This piece joins a vacuum nozzle to a hollow motor shaft and turns with it. Zero is the shaft's end face, forward positive.

- Shaft: 7.99 mm, with a flat 0.5 mm deep from −9.3 to −5.3. The motor's fixed pilot ends at −12.
- Nozzle: shoulder at 11.5, shank 6.98 × 7.5 mm. Inside the shank a plunger moves back to 1.25.
- Catch: three 3 mm balls, 120° apart at 6.2, centred 4.5 mm from the axis when seated. They must lift 0.49 mm to pass the shank, and must not fall in when the nozzle is out.
- A silicone tube of 8 mm bore, 12.5 mm long, presses the balls. It gives the right force stretched over 10.4 mm.

It sees 30 N sideways, 25 N forward, 0.06 N·m and 0.6 bar of vacuum or pressure, which must not leak at the shaft. Make 3,000 a year, for indoor use.

Any error between the two bores shows at the nozzle's tip, so both are turned in one chucking: 8 mm for the shaft, then 7 mm for the shank. The step between them stops on the shaft's end. Free-cutting steel, blackened, suits the turning, reaming and tapping.

The holder is 22.8 mm long and starts 0.7 mm clear of the pilot. Its rear is 13.5 mm across to give an M3 set screw about 2.4 mm of thread. A standard M3 screw's flat end is 1.75 to 2 mm across. It reaches at least 0.875 mm to each side of the flat's middle, so 0.06 N·m presses there with at most 69 N.

A groove of 9.6 mm squeezes a 1 mm O-ring to 0.8 mm on the shaft.

The front is a 10.4 mm neck, 11.2 mm long, for the silicone tube. Three 3.02 mm holes guide the balls. Each narrows to 2.8 mm near the socket, and this lip stops the ball after it drops 0.26 mm.

CAD program (FreeCAD, mm):

```python
"""Holder. z = 0 is its rear face, 11.3 mm behind the shaft's end face, and z runs forward.

PILOT_H, SHAFT_FRONT and HOLDER_STATION are measured from the motor's mounting face.
"""

import math
import FreeCAD as App
import Part
from FreeCAD import Vector

LEAD = 0.3  # lead-in chamfer
DRILL_POINT = 118
M3 = 3
PILOT_H = 2
SHAFT_D = 8
SHAFT_FRONT = 14
HOLDER_GAP = 0.7  # clear of the pilot
HOLDER_D, HOLDER_HUB_L = 13.5, 8.8
HOLDER_STEP_D, HOLDER_STEP_TO = 12, 11.6
HOLDER_NECK_D, HOLDER_L = 10.4, 22.8
SET_SCREW_AT = 4
SET_SCREW_SINK_D = 3.8
BALLS = 3
BALL_AT = 17.5
BALL_HOLE_D = 3.02
BALL_LIP_D = 2.8
BALL_LIP_RADIUS = 3.7
SOCKET_D = 7
GLAND_D = 9.6
GLAND_FROM = 7.2
GLAND_W = 1.4
HOLDER_STATION = PILOT_H + HOLDER_GAP
SHAFT_SEAT_L = SHAFT_FRONT - HOLDER_STATION
POINT_SLOPE = 1 / math.tan(math.radians(DRILL_POINT / 2))
BALL_TURNS = [k * 360 / BALLS for k in range(BALLS)]
ORIGIN, AXIS_Z = Vector(0, 0, 0), Vector(0, 0, 1)


def half_section(*points):
    """The face of (radius, z) corners that a round piece is revolved from."""
    corners = [Vector(r, 0, z) for r, z in points]
    return Part.Face(Part.makePolygon(corners + corners[:1]))


def ring_section(outer_d, bore, z0, z1):
    return half_section((bore / 2, z0), (outer_d / 2, z0), (outer_d / 2, z1), (bore / 2, z1))


def radial(z, turn=0, radius=0):
    """The placement that faces outward from the axis at height z; its x runs along the axis."""
    out = Vector(math.cos(math.radians(turn)), math.sin(math.radians(turn)), 0)
    return App.Placement(out * radius + Vector(0, 0, z), App.Rotation(AXIS_Z, out.cross(AXIS_Z), out))


hub, step, neck, seat, socket = HOLDER_D / 2, HOLDER_STEP_D / 2, HOLDER_NECK_D / 2, SHAFT_D / 2, SOCKET_D / 2

# the lip that the reamer leaves keeps the ball from falling inward
cone_top = BALL_LIP_RADIUS + (BALL_HOLE_D - BALL_LIP_D) / 2 * POINT_SLOPE
ball_hole = half_section(
    (0, 0), (BALL_LIP_D / 2, 0), (BALL_LIP_D / 2, BALL_LIP_RADIUS),
    (BALL_HOLE_D / 2, cone_top), (BALL_HOLE_D / 2, hub), (0, hub)).revolve(ORIGIN, AXIS_Z, 360)

holder = half_section(
    (seat + LEAD, 0), (hub - LEAD, 0), (hub, LEAD), (hub, HOLDER_HUB_L - LEAD), (hub - LEAD, HOLDER_HUB_L), (step, HOLDER_HUB_L),
    (step, HOLDER_STEP_TO), (neck, HOLDER_STEP_TO), (neck, HOLDER_L - LEAD), (neck - LEAD, HOLDER_L),
    (socket + LEAD, HOLDER_L), (socket, HOLDER_L - LEAD), (socket, SHAFT_SEAT_L), (seat, SHAFT_SEAT_L), (seat, LEAD)).revolve(ORIGIN, AXIS_Z, 360)
holder = holder.cut(ring_section(GLAND_D, SOCKET_D, GLAND_FROM, GLAND_FROM + GLAND_W).revolve(ORIGIN, AXIS_Z, 360))

set_screw = radial(SET_SCREW_AT, 0, hub).toMatrix()
screw_hole = Part.makeCylinder(M3 / 2, hub, ORIGIN, -AXIS_Z)
screw_sink = Part.makeCone(SET_SCREW_SINK_D / 2, 0, SET_SCREW_SINK_D / 2, ORIGIN, -AXIS_Z)  # 90 degrees
holder = holder.cut(screw_hole.transformed(set_screw))
holder = holder.cut(screw_sink.transformed(set_screw))

for turn in BALL_TURNS:
    holder = holder.cut(ball_hole.transformed(radial(BALL_AT, turn).toMatrix()))

result = holder.removeSplitter()
Part.show(result)
```
